This rocking arm carries a diamond stylus and turns its movement into a change of two magnetic air gaps. Everything is measured from the pivot line and the arm's top face. The stylus, with a 0.5 mm shank, sits 37 mm ahead and moves 0.61 mm up and down. From 14.5 mm ahead the arm runs in a tube of 2.8 mm bore, its axis 0.5 mm below the top face. Two 4 mm ferrite discs are bonded on top, 8 mm ahead and behind. A pivot leaf, 3.4 mm wide, is bonded on from 0.5 to 4 mm behind, and its fixed clamp, also 3.4 mm wide, fills the space from 0.5 to 5.6 mm ahead. A 1.7 mm coil spring presses down 12.5 mm ahead. A round cover of 8.4 mm bore encloses the rear, its axis 1.5 mm above the top face. Signals reach 400 Hz; 1,200 arms yearly.

The arm must be light and stiff, so that it follows the surface and doesn't ring within the signal. I laser cut it from 1 mm aluminium 5052 sheet. Its first bending mode should lie near 1.1 kHz, still to be tested, well above 400 Hz.

In the tube it is 1.2 mm wide. At full swing its edges still clear the 2.8 mm bore by about 0.12 mm. Behind the tube it widens to 5.8 mm to carry the ferrite discs.

The pivot's clamp stands in the middle of the arm, so a window 3.9 mm wide, from 5.9 mm ahead of the pivot to 0.5 mm behind, lets the arm rock around it. Rails of 0.95 mm remain on both sides.

A 0.55 mm hole takes the stylus shank with room for adhesive. It is drilled, because a laser doesn't reliably hold 0.05 mm of play in a hole narrower than the sheet is thick. The only milled feature is a seat 1.8 mm wide and 0.3 mm deep that keeps the spring in place.

The part in FreeCAD (millimetres):

```python
"""Stylus arm, its underside on z = 0 and its top face at z = 1.

The pivot line crosses at x = 18, and ahead is toward -x.
NOSE_Z, ARM_TOP and SPRING_Z are heights from the cover's axis.
"""

import FreeCAD as App
import Part
from FreeCAD import Vector

BOND = 0.05  # play of bonded seats
NOSE_Z = -2
NOSE_X = (-22, 3.5)
STYLUS_X = -19
STYLUS_D = 0.5
PIVOT_X = 18
PIVOT_FREE = 1
PIVOT_W = 3.4
PIVOT_SEAT = (12.4, PIVOT_X - PIVOT_FREE / 2)
COILS = (PIVOT_X - 8, PIVOT_X + 8)
ARM_T = 1
ARM_W = 5.8
ARM_TIP = 1.2
ARM_TOP = NOSE_Z + ARM_T / 2
SPRING_X = 5.5
SPRING_D = 1.7
SPRING_Z = ARM_TOP - 0.3

half = [(STYLUS_X - 0.8, ARM_TIP / 2), (NOSE_X[1] + 0.3, ARM_TIP / 2), (SPRING_X + 1, ARM_W / 2), (COILS[1] + 2, ARM_W / 2)]
outline = [Vector(x, -y, 0) for x, y in half] + [Vector(x, y, 0) for x, y in half[::-1]]
blank = Part.Face(Part.makePolygon(outline + outline[:1]))
arm = blank.extrude(Vector(0, 0, ARM_T))

window_x = PIVOT_SEAT[0] - 0.3
window_w = PIVOT_W + 0.5
window = Part.makeBox(PIVOT_X + PIVOT_FREE / 2 - window_x, window_w, ARM_T, Vector(window_x, -window_w / 2, 0))
arm = arm.cut(window)

# All upright edges, of the outline and of the window
upright = [e for e in arm.Edges if e.BoundBox.ZLength > ARM_T / 2]
arm = arm.makeFillet(0.3, upright)

stylus_hole = Part.makeCylinder((STYLUS_D + BOND) / 2, ARM_T, Vector(STYLUS_X, 0, 0))
spring_depth = ARM_TOP - SPRING_Z
spring_seat = Part.makeCylinder(SPRING_D / 2 + BOND, spring_depth, Vector(SPRING_X, 0, ARM_T - spring_depth))
arm = arm.cut(stylus_hole).cut(spring_seat)

result = arm
Part.show(result)
```
